In a robot's wrist a belt pulley drives a reducer. This part closes the reducer's greased rear and carries the input shaft.

Heights are from the rear face of the reducer's flange, outward:

- Flange 133 mm across, with twelve M5 screws on a 121 mm circle, the first at 15°. The reducer's tail is 108 mm across and 22 mm high. An O-ring 109 × 1.5, in a groove in the flange's rear face, seals against the cap.
- Shaft 17 mm, with a 22 mm land for a lip seal 22 × 40 × 7.
- Two bearings 6003 (17 × 35 × 10) at 30 to 40 and 44 to 54 mm.
- The pulley turns over the outer bearing as a cup with a 50 mm bore, from 45 mm on.
- Belt load about 600 N across the shaft at 52 mm; 1820 rpm.
- The wrist's well is 135 mm wide.
- Grease must be filled from outside.
- Annual quantity: 300.

Everything lies on one axis, so the cap is turned. Aluminium 6061-T6 is strong enough: the outer bearing takes 600 × (52 − 35) / 14 = 730 N.

The skirt fits over the reducer's 108 mm tail, which centres the shaft on the gears. It is 133 mm outside and 29 mm high, drilled with twelve 5.5 mm holes, so that long screws can clamp cap and reducer together.

Above the tail, with 0.5 mm to spare, a 6.5 mm floor closes the grease room, and the seal sits in its middle. A nose of 46 mm carries the bearings up to 54 mm. It leaves 2 mm to the turning pulley and 5.5 mm of wall.

A 4 mm rib between the bearings gives each outer ring a shoulder, so one goes in from each side. A hole in the floor, 46 mm off the axis, takes the grease and then a screw plug; it is tapped M6, and drawn as a plain 6 mm.

The model, in FreeCAD:

```python
"""Input cap. Closes the J5 reducer's grease with a lip seal, and carries its input shaft on two bearings, one each side of a rib."""

import math
import FreeCAD as App
import Part
from FreeCAD import Vector

CLEAR = {3: 3.4, 4: 4.5, 5: 5.5, 6: 6.6, 8: 9, 10: 11, 12: 13.5, 16: 17.5, 20: 22}  # ISO 273 medium
lead_in = 0.5
tight = 0.02  # the H7 seats lie this far over size, so that the bearings' outer rings slide in


def polar(r, angle, at=(0, 0)):
    return (at[0] + r * math.cos(math.radians(angle)), at[1] + r * math.sin(math.radians(angle)))


def circle_of(d, count, first=0, at=(0, 0)):
    return [polar(d / 2, first + 360 * k / count, at) for k in range(count)]


# cycloidal reducer 245 N m, 25N class
length, body_d, flange_d, flange = 56, 108, 133, (20, 34)
case_holes = circle_of(121, 12, 15)
j5_bearing, j5_seal, j5_bearings_z, cap_h, cap_nose_d = (17, 35, 10), (22, 40, 7), (30, 44), 29, 46  # two 6003, the outer one within the pulley
cap_nose, cap_port = j5_bearings_z[1] + j5_bearing[2], polar(46, 0)  # grease in


def revolved(profile):
    """Revolves a profile of (radius, place along the axis) about Z."""
    points = [Vector(r, 0, z) for r, z in profile]
    face = Part.Face(Part.makePolygon(points + points[:1]))
    return face.revolve(Vector(0, 0, 0), Vector(0, 0, 1), 360)


def bore(d, start, end, points):
    """One cylinder to cut at each point."""
    return [Part.makeCylinder(d / 2, end - start, Vector(x, y, start)) for x, y in points]


def chamfered(profile, size=lead_in):
    """Breaks the outside square corners of a turned profile that runs anticlockwise."""
    out = []
    for before, here, after in zip(profile[-1:] + profile, profile, profile[1:] + profile[:1]):
        corner = Vector(here[0], here[1], 0)
        back = (Vector(before[0], before[1], 0) - corner).normalize()
        on = (Vector(after[0], after[1], 0) - corner).normalize()
        if here[0] > 0 and abs(back.dot(on)) < 1e-6 and back.cross(on).z < 0:
            out += [(here[0] + way.x * size, here[1] + way.y * size) for way in (back, on)]
        else:
            out.append(here)
    return out


case_tail = length - flange[1]
cap_floor, cap_seat_r, cap_rib = case_tail + 0.5, (j5_bearing[1] + tight) / 2, (j5_bearings_z[0] + j5_bearing[2], j5_bearings_z[1])
seal_end = cap_floor + j5_seal[2]
cap_profile = chamfered([(body_d / 2, 0), (flange_d / 2, 0), (flange_d / 2, cap_h), (cap_nose_d / 2, cap_h), (cap_nose_d / 2, cap_nose), (cap_seat_r, cap_nose),
                         (cap_seat_r, cap_rib[1]), (cap_seat_r - 2, cap_rib[1]), (cap_seat_r - 2, cap_rib[0]), (cap_seat_r, cap_rib[0]), (cap_seat_r, seal_end), (j5_seal[1] / 2, seal_end),
                         (j5_seal[1] / 2, cap_floor), (body_d / 2, cap_floor)])

cap = revolved(cap_profile)
cap = cap.cut(bore(CLEAR[5], 0, cap_h, case_holes))
cap = cap.cut(bore(6, cap_floor, cap_h, [cap_port]))

result = cap
Part.show(result)
```
